In a vacuum's emptying tower, a 900 W brushed motor blows its air down into a round cup and out through the floor. This filter catches carbon dust and softens the noise.

- Cup: 102.6 mm across at the floor, widening upward by 1° a side.
- Centre: a round motor seat, 39.4 mm across and 8.5 high.
- Lead tube: 10.6 mm across and 10 high, 35 mm from the centre. The motor's two leads, 2.2 mm each, run through its bore, which is 4.9 mm at the top.
- Screws: three heads stand on the floor, 5.5 mm across and 2.4 high, 44 mm from the centre.
- Outlets: 25 holes of 11 mm, spread over the floor between seat and wall.
- Room: 15 mm above the floor, below the motor.
- All the air must pass through it, none round its edges.
- It is laid in by hand before the motor and stays without fasteners.
- One per tower, 60,000 a year.

Air takes the easy way, so the edges matter most. Open-cell foam can be cut slightly oversize and seals by its own spring. The disc is 104 mm across in a cup of 102.6. Its centre hole is 38.4 mm round a seat of 39.4, and the hole for the lead tube is 10 mm round 10.6. Each edge is squeezed, which also holds the filter in place without glue or clips. Over the three screw heads the foam gives way, from 10 mm to 7.6.

The foam alone leaves one way past it: inside the lead tube. Its bore has 18.9 mm² and the two leads fill 7.6, so about 11 mm² stay open. Hot melt therefore closes the bore round the leads, so that all the air is filtered. It is a polyolefin grade, which sticks to the cup's polypropylene, and it goes in from below, once the motor is in place and before the tower's shell goes on. Silicone sealant won't do, as its vapour makes the motor's carbon brushes wear fast.

It covers the whole floor. That gives about 70 cm² of foam over outlets of 25 × 0.95 = 24 cm², so air enters the foam at about a third of its speed in the holes. As the foam lies flat on the floor, the air draws together on its way down and leaves the underside as fast as it runs in the holes.

At 10 mm it is as high as the lead tube and leaves at least 5 mm free below the motor.

The shape is flat with straight edges, so a steel-rule die cuts it from sheet in one stroke. How the foam and the hot melt stand the motor's heat has to be tested.

The part in build123d (millimetres):

```python
"""Exhaust filter. Fills the floor of the motor's cup, so that all the exhaust passes through it."""

from math import cos, radians, sin
from build123d import *

WALL = 2.5
DRAFT = 1.0
CAN_D = 110.0
ALONG = {"z": Plane.XY, "x": Plane.YZ, "y": Plane.XZ}  # sketches read (x, y), (y, z) and (x, z)


def polar(r, angle, about=(0, 0)):
    return (about[0] + r * cos(radians(angle)), about[1] + r * sin(radians(angle)))


def circles(d, *places):
    with BuildSketch() as s:
        with Locations(*(places or [(0, 0)])):
            Circle(d / 2)
    return s.sketch


def prism(sketch, a, b, draft=0.0, axis="z"):
    """The sketch, lying at a on the axis, extruded to b; it narrows toward b by the draft."""
    start, end = (-a, -b) if axis == "y" else (a, b)
    solids = []
    for face in sketch.faces():
        with BuildPart() as p:
            extrude(face if face.normal_at().Z > 0 else -face, amount=abs(b - a), taper=draft)
        solids.append(ALONG[axis].offset(start) * (p.part if end > start else p.part.mirror(Plane.XY)))
    return Part([solid for part in solids for solid in part.solids()])


def pad(sketch, a, b, draft=DRAFT, axis="z"):
    add(prism(sketch, a, b, draft, axis))


LEAD_HOLE = polar(35, 30)  # for the lead tube, whose bore is closed round the leads with hot melt

with BuildPart() as p:
    pad(circles(CAN_D - 2 * WALL - 1) - circles(38.4) - circles(10, LEAD_HOLE), 0, 10, 0)

result = p.part
```
